- Job: the lowest cross member at the rear of a wide bedroom dresser. It ties two posts together, carries a centre stile and holds the lower edge of the back.
- Datum: mid-length, on the face toward the back panel, at the height where the posts' feet begin to hollow out. x runs along the rail, y into the case, z up.
- Posts: inner faces at x = ±669, each with three 8 mm holes, 21 deep, at y = 9.5 and z = 12, 30 and 48.
- Stile: 32 wide. Its end stands at z = 60 with 8 mm holes at x = ±8, y = 9.5; it also laps down the inner side, at y = 19.
- Back: a stiff 22 mm board against y = 0. Its 35 mm screws come through at x = ±200 and ±500, z = 30.
- Corner blocks: against the inner side. Their 40 mm screws pass through 26 of block at x = ±594, z = 30.
- Load: about 470 N down through the stile.
- Dry winters, humid summers. 300 a year.

The rail spans 1338 between the posts with 470 N at its middle. I make it of maple, 19 x 60, grain along the length, sawn and bored in a jig. Bending stress is 470 x 1338/4 over 19 x 60²/6, about 14 MPa. Just beside the middle, each hole for the stile's dowels takes 8 of the 19 width out of the upper 21, which raises the stress to about 20 MPa at the top edge. That is still low for maple. Alone it would sag more than 5 mm, so it relies on the stiff back screwed to it.

The 60 height reaches from the feet's hollows to the stile and gives room for three 8 mm dowels in each end, 18 apart. The 19 thickness fills the space up to the stile's lap and leaves 5.5 of wood on each side of a dowel. All dowel holes are 21 deep, for 20 of dowel and 1 of room.

Screw pilots enter from both faces. Those for the back are 13.5 deep and those for the corner blocks 14.5, so none breaks through. They lie at different places along the rail and don't meet.

The part in CadQuery (millimetres):

```python
"""Rear bottom rail. Here "front" is the face toward the back panel (y = 0) and "rear" the one toward the inside of the case."""

import cadquery as cq

BOARD = 19  # the rail's thickness
PANEL = 18
BACK_T = 22  # maple-veneered MDF, heavy enough to keep the case upright with its drawers out
# all screws: d, length, clear, pilot
LONG_CSK = (4, 40, 4.5, 2.8)
MID_CSK = (3.5, 35, 4, 2.5)
DOWEL = (8, 40, 20)  # d, length, short: its length in the shallower hole
OPENING_W = 653
STILE_W = 32
POST_W = 46
BOTTOM_RAIL_H = 60
BOTTOM_DOWELS, STILE_DOWELS = (12, 30, 48), (-8, 8)
INNER = STILE_W / 2 + OPENING_W
PANEL_SETBACK = 6
PANEL_X = POST_W - PANEL_SETBACK - PANEL
CORNER_EAR = 26
CORNER_SCREW = 97
BACK_SCREW_X = (-500, -200, 200, 500)


def pilot(rail, face, points, screw, through):
    """Pilot holes for screws that first pass through so much of another piece."""
    _, length, _, pilot_d = screw
    return rail.copyWorkplane(face).pushPoints(points).hole(pilot_d, length - through + 0.5)


def dowel_holes(rail, face, points, dowel):
    d, _, short = dowel
    return rail.copyWorkplane(face).pushPoints(points).hole(d, short + 1)


right = cq.Workplane("YZ", origin=(INNER, 0, 0))
left = cq.Workplane("ZY", origin=(-INNER, 0, 0))
top = cq.Workplane("XY", origin=(0, 0, BOTTOM_RAIL_H))
rear = cq.Workplane("ZX", origin=(0, BOARD, 0))
front = cq.Workplane("XZ")

corner_x = INNER + PANEL_X - CORNER_SCREW

rail = cq.Workplane("XY").box(2 * INNER, BOARD, BOTTOM_RAIL_H, centered=(True, False, False))
rail = dowel_holes(rail, right, [(BOARD / 2, z) for z in BOTTOM_DOWELS], DOWEL)
rail = dowel_holes(rail, left, [(z, BOARD / 2) for z in BOTTOM_DOWELS], DOWEL)
rail = dowel_holes(rail, top, [(x, BOARD / 2) for x in STILE_DOWELS], DOWEL)
rail = pilot(rail, rear, [(BOTTOM_RAIL_H / 2, x) for x in (-corner_x, corner_x)], LONG_CSK, CORNER_EAR)
rail = pilot(rail, front, [(x, BOTTOM_RAIL_H / 2) for x in BACK_SCREW_X], MID_CSK, BACK_T)

result = rail
```
